A bottle conveyor's slat chain slides on two rails, one along each side of its beam. This is the front one; 60 a year.

Datum: the middle of a T-groove in the beam's inner face. The groove's mouth is 6 mm high and 2 mm deep; behind it is a room 14 mm high and 4 mm deep. The chain's middle runs 60 mm from that face. Its slats are 114 mm wide, with their undersides 12 mm above the datum, and the hinges under them are 42 mm wide. The two rails must steer the chain by those hinges, with 1 mm a side. Cross ties pass 8.5 mm below the datum.

The chain's shafts are 2,235 mm apart, and it comes on to the rail at the idler end at 25 m/min. Bottles load each rail with 220 N in all. Expect spilt product, no grease, and temperature swings of 20 °C.

It has to slide dry, so the rail is polyethylene (HDPE), sawn from an extruded section that slips into the groove from the end. The foot has 0.5 to 1 mm of play in the groove, since both profiles are used as extruded.

The table reaches 38 mm from the beam, which leaves 22 mm to the chain's middle: half of 42 plus 1 mm. It is 8 mm thick. A 3 mm web lies on the beam's face to limit its tilt, and ends 0.5 mm above the ties. While the rail is upright, about 34 mm carries under the slats, so the pressure is only 220 / (34 × 2,155) = 0.003 MPa. But the foot has 0.5 mm of play behind the groove's lip, and over the 14.5 mm from the foot's top to the web's lower edge that would let a rail with only one screw, near the idler end, lean 2°. The slats would then ride on their ends; even on a strip 1 mm wide that is only 220 / 2,155 = 0.1 MPa.

The lean would also bring the table's edge, 19 mm above the web's lower edge, 19 × 0.5 / 14.5 = 0.7 mm nearer the hinges. That would leave them 0.3 mm a side instead of 1 mm. Cutting the table back by 0.7 mm is no cure: a hinge that presses on its edge pushes the rail upright again, and would then have 1.7 mm. So ten more screws, every 200 mm from the first one toward the drive, hold the web on the beam's face, and the hinges keep their 1 mm. Their holes in the rail are slots, 3.5 mm high and 14 mm long. That gives a 2.9 mm screw (14 - 2.9) / 2 = 5.5 mm either way along the rail, and 0.3 mm up or down, so that it doesn't bind where the two profiles differ a little. These screws are turned only until the web touches, so that the plastic can still slide.

The beam's designer is asked for ten more pilot holes to match, 2.3 mm in diameter and 6 mm deep, in the floor of the groove at the datum's height.

At the idler end the rail is mitred at 30° to the track, so the hinges are led in instead of hitting a square end.

Only the first screw, 100 mm from that end, has a round hole, and it holds the 2,155 mm length. The plastic grows some 5 mm more than the beam over 20 °C, and is free to do so toward the drive.

The model, in build123d:

```python
"""Front wear rail."""

import math
from build123d import *

CHAIN_TOP = 650
BEAM_Z = 595
BEAM_INSIDE = 120
SLAT_PITCH = 25.4
SLAT_T = 4
BARREL_W = 42
SLATS_ON_TOP = 88
DRIVE_X = -1045
IDLER_X = DRIVE_X + SLATS_ON_TOP * SLAT_PITCH
GROOVE_Z, WEAR_RAIL_X, WEAR_RAIL_T, WEAR_RAIL_WEB = 39, (DRIVE_X + 55, IDLER_X - 25), 8, (3, 8)
GROOVE_MOUTH, GROOVE_LIP, GROOVE_ROOM = 6, 2, (4, 14)  # the beam's T-groove for the wear rail
SLIDE_PLAY = 0.5  # a plastic profile slides into an aluminium one, both as extruded
WEAR_RAIL_FOOT = GROOVE_LIP + GROOVE_ROOM[0] - SLIDE_PLAY
TRACK_GAP = BARREL_W + 2  # between the wear rails and between the idler's flanges: it steers the chain by its hinges
LEAD_MITRE = 60  # the rail begins with a lead-in at 30 degrees to the track
UP = (0, 0, 1)
FRONT = (0, -1, 0)
RIGHT = (1, 0, 0)
HIGH = (Align.CENTER, Align.CENTER, Align.MAX)


def on(point, normal=UP, along=None):
    """A place on a face: z is the face's normal; on an upright face y points up."""
    along = along or (Vector(UP).cross(Vector(normal)) if abs(Vector(normal).normalized().Z) < 0.99 else RIGHT)
    return Location(Plane(point, x_dir=along, z_dir=normal))


def drill(places, d, depth):
    with Locations(*places):
        Cylinder(d / 2, depth, align=HIGH, mode=Mode.SUBTRACT)


WEAR_SCREW_X = WEAR_RAIL_X[1] - 100
WEAR_SLOT, WEAR_SLOT_X = (14, 3.5), [WEAR_SCREW_X - 200 * k for k in range(1, 11)]  # their screws hold the web on the beam, and let the plastic grow


def lead_in_cut(x, y, way):
    """Mitres the end of a rail that runs along x: the tip stays at (x, y), and the side toward -y falls back."""
    split(bisect_by=Plane((x, y, 0), z_dir=(way * math.cos(math.radians(LEAD_MITRE)), -math.sin(math.radians(LEAD_MITRE)), 0)), keep=Keep.BOTTOM)


def make_rear_wear_rail():
    """Its neck rests on the groove's lower lip, and its web on the beam's face."""
    top, reach, (web, heel) = CHAIN_TOP - SLAT_T - BEAM_Z - GROOVE_Z, (BEAM_INSIDE - TRACK_GAP) / 2, WEAR_RAIL_WEB
    under, over, root, half = -GROOVE_MOUTH / 2, GROOVE_MOUTH / 2 - SLIDE_PLAY, GROOVE_LIP + SLIDE_PLAY, GROOVE_ROOM[1] / 2 - SLIDE_PLAY
    foot = [(0, under), (root, under), (root, -half), (WEAR_RAIL_FOOT, -half), (WEAR_RAIL_FOOT, half), (root, half), (root, over), (0, over)]
    with BuildPart() as rail:
        with BuildSketch(Plane.YZ.offset(WEAR_RAIL_X[0])):
            Polygon((0, top), (1 - reach, top), (-reach, top - 1), (-reach, top - WEAR_RAIL_T), (-web, top - WEAR_RAIL_T), (-web, -heel), (0, -heel), *foot, align=None)
        extrude(amount=WEAR_RAIL_X[1] - WEAR_RAIL_X[0], dir=RIGHT)
        lead_in_cut(WEAR_RAIL_X[1], WEAR_RAIL_FOOT, 1)
        drill([on((WEAR_SCREW_X, -web, 0), FRONT)], 3, web + WEAR_RAIL_FOOT)
        with BuildSketch(*[Plane(on((x, -web, 0), FRONT)) for x in WEAR_SLOT_X]):
            SlotOverall(*WEAR_SLOT)
        extrude(amount=-web - WEAR_RAIL_FOOT, mode=Mode.SUBTRACT)
    return rail.part


with BuildPart() as rail:
    add(mirror(make_rear_wear_rail(), Plane.XZ, mode=Mode.PRIVATE))

result = rail.part
```
